A small robot car's deck is a circuit board, and a cover on pillars is screwed to it. This part gives each pillar its thread.

- Takes an M3 screw from above, turned in by hand with up to 0.2 N·m, many times over the car's life.
- Sits in a plain 4.2 mm hole in a board 1.6 mm thick; nothing may stand out below the board.
- The board passes through a reflow oven with most of its parts on it.
- Carries up to 50 N downward when a child leans on the cover.
- 30,000 a year.

Since the board goes through the oven anyway, the boss is soldered in the same pass, which calls for metal. It is turned from C360 brass bar, which cuts and taps cleanly, and tinned so that solder wets it.

A 4.1 mm spigot centres it in the 4.2 mm hole. At 1.5 mm long it ends 0.1 mm short of the board's underside. The 5.5 mm shoulder lies on the board and takes the push. The solder ring under it is about 9.9 mm² at a mean radius of 2.4 mm, so 0.2 N·m shears it at some 8 MPa.

The head is 3 mm high. With the thread running on through the spigot, the screw finds 4.5 mm, one and a half times its diameter. Both outer ends have 0.2 mm chamfers, and the bore's mouths 0.1 mm.

CAD program (build123d, mm):

```python
"""Boss. Solder-in M3 boss for the cover's pillars; its shoulder is at z = 0."""

from build123d import *

ON = (Align.CENTER, Align.CENTER, Align.MIN)
UNDER = (Align.CENTER, Align.CENTER, Align.MAX)
BOSS_D = 5.5
BOSS_H = 3
SPIGOT_D = 4.1
SPIGOT_L = 1.5
BOSS_THREAD = 3
BOSS_EDGE, BOSS_SINK = 0.2, 0.1

with BuildPart() as boss:
    Cylinder(BOSS_D / 2, BOSS_H, align=ON)
    Cylinder(SPIGOT_D / 2, SPIGOT_L, align=UNDER)
    chamfer(boss.edges().group_by(Axis.Z)[-1] + boss.edges().group_by(Axis.Z)[0], BOSS_EDGE)
    Hole(BOSS_THREAD / 2)
    chamfer([e for e in boss.edges().filter_by(GeomType.CIRCLE) if e.radius < BOSS_THREAD / 2 + 0.01], BOSS_SINK)

result = boss.part
```
